This panel closes the rear window of a robot's cast pedestal and carries the mains inlet and a control socket. Heights are from the bench, y from the middle. The window spans y ±28 and z 22 to 128, in a recess y ±38, z 14 to 136 and at least 2 mm deep, with corners of radius 5 and M3 threads at y ±33, z 20, 75 and 130.

The C14 inlet is centred at (0, 99), with a body of 27.1 × 47.1 mm and M3 screws at y ±20. The round socket is centred at (−10, 44), with a 20 mm body, a 30 mm square flange and M3 screws at ±11.5 both ways. Plugs are pushed in and pulled out daily, and nobody can hold a nut behind. The panel needs its own earth connection, and the supply behind it needs air. Dry indoor use; 1,000 a year.

The panel must take plug forces, hold threads and conduct to an earth lug, so I choose 1.5 mm DC01 steel. It is laser cut and zinc plated, not painted, because the earth lug needs bare metal.

The outline is 0.3 mm smaller than the recess all round, and at 1.5 mm thick the sheet lies below the casting's face. Six 3.4 mm holes take the fixing screws.

The inlet opening is 27.5 × 47.5 mm and the socket hole 20.4 mm, which leaves 0.2 mm around each body. Six 4.2 mm holes take clinch nuts, so both connectors are screwed on from outside. A 4.5 mm hole at (18, 62) takes the M4 earth stud.

Three slots, 3 mm wide and 31 mm long, let air in. They stand at y 11, 17 and 23: inside the window, and 4.5 mm clear of the socket's flange.

The model, in CadQuery:

```python
"""Lower panel, drawn flat as seen from outside: x is the brief's y, y the height above the bench; z = 0 is the inner face."""

import cadquery as cq


def grid(us, vs):
    return [(u, v) for u in us for v in vs]


def moved_by(points, by):
    return [(u + by[0], v + by[1]) for u, v in points]


PANEL_T = 1.5
LOW_PANEL = (14, 136, 38)
LOW_PANEL_TAPS = grid((-33, 33), (20, 75, 130))
PENDANT, PENDANT_SCREWS = (-10, 44), grid((-11.5, 11.5), (-11.5, 11.5))
INLET, INLET_CUT, INLET_SCREWS, EARTH_SCREW = (0, 99), (27.5, 47.5), [(-20, 0), (20, 0)], (18, 62)  # IEC 60320 C14
CLINCH_HOLE = 4.2
PENDANT_BORE = 20


def panel_of(sizes, thickness, play=0, r=5):
    z0, z1, half = sizes
    return (
        cq.Workplane("XY")
        .center(0, (z0 + z1) / 2)
        .rect(2 * (half - play), z1 - z0 - 2 * play)
        .extrude(thickness)
        .edges("|Z")
        .fillet(r - play)
    )


LOW_PANEL_NUTS = moved_by(PENDANT_SCREWS, PENDANT) + moved_by(INLET_SCREWS, INLET)

inlet = cq.Workplane("XY").center(*INLET).rect(*INLET_CUT).extrude(PANEL_T).edges("|Z").fillet(1)

vents = cq.Workplane("XY").pushPoints([(y, 38) for y in (11, 17, 23)]).slot2D(28 + 3, 3, 90).extrude(PANEL_T)

result = (
    panel_of(LOW_PANEL, PANEL_T, 0.3)
    .cut(inlet)
    .cut(vents)
    .faces(">Z")
    .workplane(origin=(0, 0, 0))
    .pushPoints([PENDANT])
    .hole(PENDANT_BORE + 0.4)
    .pushPoints(LOW_PANEL_TAPS)
    .hole(3.4)
    .pushPoints(LOW_PANEL_NUTS)
    .hole(CLINCH_HOLE)
    .pushPoints([EARTH_SCREW])
    .hole(4.5)
)
```
